Cable conduits enter a robot's castings through large plastic glands. The openings are bigger than the glands, because the locknut and a wire bracket must pass through them already assembled. This part closes the opening and carries the gland.

- Casting: a flat seat at least 106 mm across, an opening of 72 mm, four M5 threads on an 88 mm circle.
- A rubber gasket lies between the part and the seat.
- Gland: thread M50 × 1.5, 15 mm long, with a body 65 mm across.
- The same thread must also take the bracket, 1.9 mm thick, and the locknut, 8 mm high.
- The conduit tugs at the gland with up to 100 N whenever the arm moves.
- Coolant and chips fall on the outside.
- Two for each robot, 2,000 a year.

The gland's thread sets the limit on thickness: 15 − 8 − 1.9 leaves 5.1 mm. I take 4.76 mm sheet, so the locknut still sits on its full height of thread. Steel of that thickness stays flat on the rubber between four screws.

The plate is a plain disc of mild steel, cut by laser, deburred and powder-coated against coolant. It is 102 mm across and lies within the 106 mm seat. The middle hole is 50.4 mm, a clearance for the M50 thread; the locknut does the clamping, so no large thread has to be cut.

Four 5.5 mm holes on the 88 mm circle leave about 4 mm of metal to the edge. Towards the middle there are about 5 mm between them and the 72 mm opening for the gasket to seal on.

CAD program (build123d, mm):

```python
"""Gland flange."""

import math
from collections import namedtuple
from build123d import *

AHEAD = (1, 0, 0)
NEAR = (0, -1, 0)
FAR = (0, 1, 0)


def facing(origin, way):
    """The plane through origin that looks along way."""
    return Plane(origin, x_dir=FAR if way[0] else AHEAD, z_dir=way)


def polar(radius, *angles):
    return [(radius * math.cos(math.radians(a)), radius * math.sin(math.radians(a))) for a in angles]


def circle_of(count, diameter, start=0.0):
    return polar(diameter / 2, *(start + 360 * k / count for k in range(count)))


CLEAR = {3: 3.4, 4: 4.5, 5: 5.5, 6: 6.6, 8: 9, 10: 11, 12: 13.5, 14: 15.5, 16: 18}
PLATE = 4.76
RUBBER_GAP = 0.85
GLAND_FLANGE = 102
GLAND_THREAD = 50
ELBOW_GLAND = facing((48, -130, 19), NEAR)
Screws = namedtuple("Screws", "size length grip face spots kind", defaults=["ISO4762"])
ELBOW_GLAND_SCREWS = Screws(5, 14, PLATE + RUBBER_GAP, ELBOW_GLAND, circle_of(4, 88), "ISO7380")


def holes(spots, d):
    with Locations(*spots):
        Circle(d / 2, mode=Mode.SUBTRACT)


def gland_blank():
    with BuildSketch() as blank:
        Circle(GLAND_FLANGE / 2)
        holes(ELBOW_GLAND_SCREWS.spots, CLEAR[ELBOW_GLAND_SCREWS.size])
    return blank.sketch


with BuildPart() as flange:
    with BuildSketch():
        add(gland_blank())
        holes([(0, 0)], GLAND_THREAD + 0.4)
    extrude(amount=PLATE)

result = flange.part
```
